- Closes the front end of a small slide: it holds two guide rods, the free end of a lead screw and a home switch.
- Datum: chassis top z = 0, slide's middle x = 0, and the bracket's face toward the slide y = 0.
- Rods: 6 mm spigots at x = ±22, z = 35, each drawn up by an M4 screw from outside.
- Screw: a flanged bush of 10 outside diameter at x = 0, z = 27.
- Switch: M3 screws at x = -29.5, z = 39.5 and 58.5.
- Chassis nuts: M4 at x = ±26, y = 15.
- A block 28 wide passes overhead at z = 59.
- Load: 140 N outward at the rod at x = 22, if the slide runs into its end stop.
- 400 a year, indoors.

An angle of 3 mm 5052 does this: the sheet is laser-cut and bent once, with a 22 mm foot for the two chassis screws.

A bend never lands exactly, and rods and screw must lie parallel to the chassis. So the laser leaves out the seats for both rods and the bush. They are drilled and reamed after bending, with their height set from the foot; a reamer alone would follow a hole that the bend had put too high or too low.

The wall is 72 wide and only 45 high, so the passing block clears it by 14. The switch needs more height, and gets an ear 13 wide at the left edge, up to 63, beside the block's path.

The push comes at one rod, so only the half of the wall on that side is counted. Even if the rods gave no help in a crash, it would see 140 x 32 / (36 x 3² / 6) = 83 MPa near the bend, well within the alloy's strength.

The model, in CadQuery:

```python
"""Carrier front bracket. Holds both rods and the lead screw's bush; an ear carries the home switch."""

import cadquery as cq

PLATE, SHEET = 3, 2
FLOOR = 27
BRACKET_FOOT, BRACKET_HOLE = 22, 15
SWITCH_PITCH = 19
SPIGOT_D = 6
ROD_Z = 62
BLOCK_RISE = 13
SADDLE, SADDLE_RODS, SCREW_DROP, LEAD_D, SADDLE_SWITCH = (68, 60), 22, 8, 8, 29.5
SLIDE_Z = ROD_Z + BLOCK_RISE
CLEAR = {2.5: 2.9, 3: 3.4, 4: 4.5, 5: 5.5}
FOOT_SCREWS = 26

CARRIER_AXIS_Z = SLIDE_Z - BLOCK_RISE - SCREW_DROP

top, half, flag = ROD_Z + 10 - FLOOR, SADDLE[0] / 2 + 2, SLIDE_Z + SHEET / 2 - FLOOR
ear_x, ear_top = 13 - half, flag + 14

# An angle that stands on the chassis: its wall from y = 0 to PLATE, and a foot behind
wall = (
    cq.Workplane("XZ")
    .polyline([(half, 0), (half, top), (ear_x, top), (ear_x, ear_top), (-half, ear_top), (-half, 0)])
    .close()
    .extrude(-PLATE)
)
foot = cq.Workplane("XY").box(2 * half, BRACKET_FOOT, PLATE, centered=(True, False, False))
bracket = wall.union(foot)

# The bend
bracket = bracket.edges("<Y and <Z").fillet(2 * PLATE)
bracket = bracket.edges(cq.selectors.NearestToPointSelector((0, PLATE, PLATE))).fillet(PLATE)

# The wall's corners
bracket = bracket.edges(cq.selectors.NearestToPointSelector((half, PLATE / 2, top))).fillet(3)
bracket = (
    bracket.edges("|Y")
    .edges(cq.selectors.BoxSelector((-half - 1, -1, top - 1), (ear_x + 1, PLATE + 1, ear_top + 1)))
    .fillet(2)
)

# Two screw holes in the foot
bracket = (
    bracket.copyWorkplane(cq.Workplane("XY"))
    .pushPoints([(s * FOOT_SCREWS, BRACKET_HOLE) for s in (-1, 1)])
    .circle(CLEAR[4] / 2)
    .cutBlind(PLATE)
)

# Holes in the wall: rods, lead screw's bush, home switch
for points, d in (
    ([(s * SADDLE_RODS, ROD_Z - FLOOR) for s in (-1, 1)], SPIGOT_D),
    ([(0, CARRIER_AXIS_Z - FLOOR)], LEAD_D + 2),
    ([(-SADDLE_SWITCH, flag + s * SWITCH_PITCH / 2) for s in (-1, 1)], 3),
):
    bracket = bracket.copyWorkplane(cq.Workplane("XZ")).pushPoints(points).circle(d / 2).cutBlind(-PLATE)

result = bracket
```
